This plate joins a chuck body to a lathe spindle, and closes the body's rear once the mechanism is in. The datum is the spindle's face; angles are from one jaw.

1. Spindle, ISO 702-1 A2-6: taper 106.375 mm at the face, 7.125° a side, nose 14 mm high. Four M12 bolts on 133.4 mm at 45°, 135°, 225° and 315°. A 19.05 mm drive button on the same circle at 15°.
2. Chuck body: recess 170 H6, 5 mm deep, with three M6 threads on 150 mm at 90°, 210° and 330°.
3. A moving ring, 113.95 mm in diameter, stops against the plate's front face with up to 34.3 kN. It must never touch the spindle nose.
4. Speed up to 4,200 rpm, so keep the plate balanced.

We build 1,000 a year. The plate may be up to 20 mm thick.

Everything the chuck holds runs true only if taper, face and spigot agree. The plate is therefore turned from a ring of 42CrMo4 and hardened, and its taper, spindle face and spigot are ground in one holding. The spigot is 169.98 mm, 0.02 mm under the recess.

At 17 mm thick the plate stands 3 mm beyond the 14 mm nose, so the moving ring lands on the plate and not on the spindle. The taper runs right through and narrows to 102 mm at the front, which still leaves a landing about 5 mm wide under the ring's rim. A 1 mm chamfer at the mouth leads the nose in.

The M6 screws only hold the plate until the M12 bolts clamp it. Their heads are sunk 1 mm below the spindle face. The drive button has a 19.5 mm pocket, and a second pocket opposite keeps the balance.

The model, in build123d:

```python
"""Adapter."""

import math
from build123d import *

JAWS = 4
JAW_ANGLES = [k * 360 / JAWS for k in range(JAWS)]
BETWEEN = 45  # the bolts lie midway between the jaws
LEAD = 1
RECESS_D = 170
BOLT_PCD = 133.4
BOLT_HOLE = 13
ADAPTER_T, ADAPTER_CHAMFER, SPIGOT_PLAY = 17, 1, 0.02
TAPER_D, TAPER_ANGLE = 106.375, 7.125  # ISO 702-1 A2-6 short taper
BUTTON_ANGLES, BUTTON_D, BUTTON_DEEP = (15, 195), 19.5, 6.5  # for the nose's 19.05 drive button; the second pocket balances the first
ADAPTER_PCD = 150
ADAPTER_ANGLES = (90, 210, 330)
ADAPTER_HOLE, ADAPTER_CBORE, ADAPTER_CBORE_DEEP = 6.6, 11, 7


def polar(r, angle):
    return r * math.cos(math.radians(angle)), r * math.sin(math.radians(angle))


def circle_of(pcd, angles=tuple(a + BETWEEN for a in JAW_ANGLES)):
    return [polar(pcd / 2, a) for a in angles]


def taper_r(z):
    return TAPER_D / 2 - z * math.tan(math.radians(TAPER_ANGLE))


r, c = (RECESS_D - SPIGOT_PLAY) / 2, ADAPTER_CHAMFER
with BuildPart() as adapter:
    with BuildSketch(Plane.XZ):
        Polygon((taper_r(LEAD), LEAD), (taper_r(LEAD) + LEAD, 0), (r - c, 0), (r, c), (r, ADAPTER_T - c), (r - c, ADAPTER_T),
                (taper_r(ADAPTER_T), ADAPTER_T), align=None)
    revolve(axis=Axis.Z)
    with Locations(circle_of(BOLT_PCD)):
        Hole(BOLT_HOLE / 2)
    with Locations(circle_of(BOLT_PCD, BUTTON_ANGLES)):
        Hole(BUTTON_D / 2, BUTTON_DEEP)
    with Locations([Location(at, (180, 0, 0)) for at in circle_of(ADAPTER_PCD, ADAPTER_ANGLES)]):
        CounterBoreHole(ADAPTER_HOLE / 2, ADAPTER_CBORE / 2, ADAPTER_CBORE_DEEP)

result = adapter.part
```
